The end of the robot's drive shaft sticks out through the track sprocket, and stones and mud would pack round its bolt. Design a cover for it.

All lengths count outward from the sprocket's outer face.
- The hub's nose is 50 mm across and ends at 19.5 mm.
- A 40 mm washer ends at 23.5 mm, and the hexagon head of an M10 bolt at 29.9 mm.
- Four M8 socket screws on a 48 mm radius hold the sprocket to its hub. They pass through your cover and clamp it too, with about 11 kN each.
- Openings in the sprocket begin at 67.5 mm radius and should stay clear.
- A guard rib passes 44.5 mm out.

The cover turns with the sprocket and gets knocked by rubble, so nothing should stick out and catch. We'll build 200 a year.

The cover has to be hollow in the middle and solid under four screws, so I turn a cup from 6061-T6 and anodise it.

The cavity is 76 mm across and 31 mm deep, which clears the bolt head by 1.1 mm. A 3 mm end wall makes it 34 mm long overall, 10.5 mm short of the guard rib.

The outside is 114 mm. That leaves a 19 mm ring round the cavity, and the screws' 14 mm counterbores fit in it with 3 mm of metal inside and 2 mm outside, 1 mm at the bevelled rim. It also keeps the sprocket's openings free. The counterbores are 8 mm deep, so the M8 heads lie flush and catch nothing; the outer edge is bevelled by 1 mm.

Under each head 11 kN presses on about 69 mm², or 160 MPa. 6061-T6 yields near 275 MPa, so the screws keep their clamp.

The part in CadQuery (millimetres):

```python
"""Sprocket cap."""

import cadquery as cq

CLEAR = {3: 3.4, 4: 4.5, 5: 5.5, 6: 6.6, 8: 9, 10: 11, 12: 13.5}
SPROCKET_BOLT_R = 48
SPROCKET_CAP_D = 114
SPROCKET_CAP_T = 34

t = SPROCKET_CAP_T
cover = (
    cq.Workplane("XY")
    .circle(SPROCKET_CAP_D / 2)
    .extrude(t)
    .faces(">Z")
    .edges()
    .chamfer(1)
    .faces("<Z")
    .workplane(origin=(0, 0, 0))
    .hole(76, t - 3)
    .faces("<Z")
    .edges()
    .chamfer(0.5)
    .faces(">Z")
    .workplane(origin=(0, 0, t))
    .polarArray(SPROCKET_BOLT_R, -15, 360, 4)
    .cboreHole(CLEAR[8], 14, 8)
)

result = cover
```
